- Tips both camera eyes of an android together, ±20°, and carries what turns them sideways.
- Datum: middle of the tipping axis; x forward, y left, z up, mm.
- It runs on a fixed 3 mm shaft along y, held in a post from y = −3 to 3. Eyelid hubs begin at y = ±6.15.
- Eye struts: flat pads under the frame at z = 2, each with two 2.2 mm screws from above, at x = −23.5, y = ±28 and ±36. The eyes need a little sideways adjustment.
- Two micro servos, case 23 × 12, screw holes 28 apart: output axes upright at (−36, ±32), pointing down, tabs resting at z = 6.5, cases outward.
- Tipping rod: M2 thread-cutting ball stud along y, ball at (−24, 3, −3), 18 N at stall.
- Side plates stand 49 mm behind the axis. Each lower lid's rod runs fore and aft at y = ±13.8, about 8 mm below the axis where x = −27.
- Six a year.

Hubs, servo seats and a lug at different levels would be several parts in sheet metal. Sintered nylon makes them one, without a tool, and is light to tip.

A bar 7.3 × 4.5 mm runs across behind the eyes, from z = 2 to 6.5, so the struts screw to its underside and the servo tabs lie on its top. It widens at each end into a pad with a 23.5 × 12.5 mm window. The pads end 45 mm behind the axis, 4 mm short of the side plates.

Two 3 mm hubs straddle the post with 0.15 mm play on each side, which locates the frame sideways. Both are reamed in one pass, so they line up. A web ties them to the bar.

The rod's lug hangs in the middle, so the ball lies between the hubs and its 18 N doesn't roll the frame. The strut holes are slots, 1.2 mm longer than wide, for setting the eyes. Notches clear the lower lids' rods.

The model, in CadQuery:

```python
"""Eye frame."""

import math
import cadquery as cq

EYE_Y = 32
MICRO_LONG, MICRO_WIDE, MICRO_OFFSET, MICRO_PITCH, MICRO_FACE = 23, 12, 5.5, 28, 13
WINDOW_PLAY = 0.25
PILOT = {2: 1.6, 2.2: 1.7}  # for screws that cut their own thread
PRINTED_OVER = 0.02
FRAME_Y, PLATE_T = 30, 2
SIDE_Y = FRAME_Y + PLATE_T
STRUT_SCREW = (-23.5, 4)
YAW_SERVO_X, EYE_BAR_X, EYE_BAR_Z = -36, (-27.3, -20), (2, 6.5)
PITCH_PIN, PITCH_LUG = (-24, -0.2, -3), 6  # the pushrod acts between the frame's hubs, so it doesn't roll the frame
EYE_SHAFT_D = 3
HUB_R = 3.5
POST_HALF = 3
POST_PLAY = 0.15
HUB_W = 3
HUB_Y = (POST_HALF + POST_PLAY, POST_HALF + POST_PLAY + HUB_W)  # where the frame's hub begins and ends
FRAME_WEB = (-12.5, 10)  # x of its front, half width at the bar


def polar(r, angle, x=0, y=0):
    return x + r * math.cos(math.radians(angle)), y + r * math.sin(math.radians(angle))


def side_plane(y):
    """Sketched as x, height."""
    return cq.Workplane("XZ", origin=(0, y, 0))


def arm(plane, a, ra, b, rb):
    """The outline of a lever between a round end at a and one at b."""
    along = math.degrees(math.atan2(b[1] - a[1], b[0] - a[0]))
    open_ = math.degrees(math.acos((ra - rb) / math.dist(a, b)))
    p = [polar(ra, along + t, *a) for t in (open_, 180, -open_)]
    q = [polar(rb, along + t, *b) for t in (-open_, 0, open_)]
    return plane.moveTo(*p[0]).threePointArc(p[1], p[2]).lineTo(*q[0]).threePointArc(q[1], q[2]).close()


def make_eye_frame():
    """Tips about the line through both eyes, and carries their struts and their yaw servos."""
    (back, front), (low, high), reach = EYE_BAR_X, EYE_BAR_Z, SIDE_Y + MICRO_FACE
    (x, y, z), (web_x, web_half) = PITCH_PIN, FRAME_WEB
    thick = high - low
    servo_y = EYE_Y + MICRO_OFFSET
    servos = [(YAW_SERVO_X, side * servo_y) for side in (1, -1)]

    bar = cq.Workplane("XY", origin=((back + front) / 2, 0, low)).box(
        front - back, 2 * reach, thick, centered=(True, True, False)
    )
    web = (
        cq.Workplane("XY", origin=(0, 0, low))
        .polyline([(front, -web_half), (web_x, -HUB_Y[1]), (web_x, HUB_Y[1]), (front, web_half)])
        .close()
        .extrude(thick)
    )
    lug = (
        side_plane(y)
        .polyline([(x - 3, low), (x - 3, z - 3), (x + 3, z - 3), (x + 3, low)])
        .close()
        .extrude(PITCH_LUG)
        .edges("|Y and <Z")
        .fillet(2.9)
    )
    seats = (
        cq.Workplane("XY", origin=(0, 0, low))
        .pushPoints(servos)
        .rect(18, 34)
        .extrude(thick)
        .edges("|Z")
        .fillet(3)
    )
    frame = bar.union(web).union(lug).union(seats)
    for side in (1, -1):
        hub = arm(
            side_plane(side * HUB_Y[0]), (0, 0), HUB_R + 0.3, (front - 2, (low + high) / 2), 2.2
        ).extrude(-side * HUB_W)
        frame = frame.union(hub)

    for side in (1, -1):
        # clears the lower lid's pushrod
        relief = (
            side_plane(side * (FRAME_Y - MICRO_FACE))
            .polyline([(back, low), (back + 4, low), (back, low + 1.5)])
            .close()
            .extrude(side * 6.5)
        )
        frame = frame.cut(relief)

    windows = (
        cq.Workplane("XY")
        .pushPoints(servos)
        .rect(MICRO_WIDE + 2 * WINDOW_PLAY, MICRO_LONG + 2 * WINDOW_PLAY)
        .extrude(10)
        .edges("|Z")
        .fillet(0.5)
    )
    servo_holes = (
        cq.Workplane("XY")
        .pushPoints([(sx, sy + way * MICRO_PITCH / 2) for sx, sy in servos for way in (-1, 1)])
        .circle(PILOT[2.2] / 2)
        .extrude(10)
    )
    strut_slots = (
        cq.Workplane("XY")
        .pushPoints([(STRUT_SCREW[0], side * EYE_Y + way * STRUT_SCREW[1]) for side in (1, -1) for way in (-1, 1)])
        .slot2D(3.6, 2.4, 90)
        .extrude(10)
    )
    shaft = side_plane(10).circle((EYE_SHAFT_D + PRINTED_OVER) / 2).extrude(20)
    pin = side_plane(y).center(x, z).circle(PILOT[2] / 2).extrude(PITCH_LUG)
    return frame.cut(windows).cut(servo_holes).cut(strut_slots).cut(shaft).cut(pin)


result = make_eye_frame()
```
